- Two of these, face to face, make the piston of a 40 mm air cylinder. Datum: the plane where they meet.
- Rod stem: 9.98 mm across. A nut clamps both halves between two bosses, whose 17 mm faces bear 7.6 mm from the datum.
- Between the halves: a brittle ring magnet 35 x 22 x 4 (±0.1), which must take no clamping force, on one O-ring 19.5 x 1.5 per half.
- Over the magnet: a wear ring, bore 36, width 6.4.
- Each half holds a lip seal 40 x 32 x 3.25 opening away from the datum, a stem O-ring 10 x 1.5, and a buffer 30 mm across and 2.5 thick that must land before the metal does.
- Pressure to 12 bar, greased air.
- 1,000 a year.

Splitting the piston lets the magnet and the wear ring go on without stretching or breaking. Both halves are the same part, turned from 6061-T6 with bore, lands and grooves in one chucking, so that they run true.

The hubs meet at the datum and carry the clamping force. Each is 2.15 mm long, which makes a 4.3 mm pocket: the 4 mm magnet keeps 0.3 mm of room. The hub's 19.6 mm diameter leaves 1.2 mm for the O-ring that carries the magnet.

A 36 mm ledge supports each edge of the wear ring. The lands are 39.3 mm across, 0.35 mm off the bore all round. The seal groove is 3.5 mm wide with a 32 mm root.

The outer face has a recess 30 mm across and 1.5 mm deep, so the buffer stands 1 mm proud. A groove at the stem takes the O-ring and stops air leaking along the rod.

The part in OpenSCAD (millimetres):

```openscad
// Piston half. z = 0 is the piston's middle.

$fn = 96;

edge = 0.3;  // broken edge
lead = 0.5;  // lead-in of bores and spigots
magnet_bore = 22;
magnet_t = 4;
// along its pocket, and over the hubs, where two O-rings carry it
magnet_play = 0.3;
magnet_gap = 1.2;
hub_d = magnet_bore - 2 * magnet_gap;
hub_l = (magnet_t + magnet_play) / 2;
band_seat_d = 36;
band_seat_to = 3.3;
land_d = 39.3;
land_to = 4.5;
seal_groove_d = 32;
seal_groove_to = 8;
half_l = 9.1;
buffer_seat_d = 30;
buffer_seat_depth = 1.5;
stem_groove_d = 12.4;  // for its O-ring
stem_groove_w = 2;
half_floor = half_l - buffer_seat_depth;
stem_d = 10;

// Round piece about z, from the (diameter, z) corners of half its section.
module turned(corners) {
    rotate_extrude()
        polygon([for (c = corners) [c[0] / 2, c[1]]]);
}

groove_from = half_floor - stem_groove_w;

turned([
    [stem_d + 2 * edge, 0],
    [hub_d - 2 * edge, 0],
    [hub_d, edge],
    [hub_d, hub_l],
    [band_seat_d, hub_l],
    [band_seat_d, band_seat_to],
    [land_d, band_seat_to],
    [land_d, land_to],
    [seal_groove_d, land_to],
    [seal_groove_d, seal_groove_to],
    [land_d, seal_groove_to],
    [land_d, half_l - lead],
    [land_d - 2 * lead, half_l],
    [buffer_seat_d, half_l],
    [buffer_seat_d, half_floor],
    [stem_groove_d + 2 * edge, half_floor],
    [stem_groove_d, half_floor - edge],
    [stem_groove_d, groove_from],
    [stem_d, groove_from],
    [stem_d, edge]
]);
```
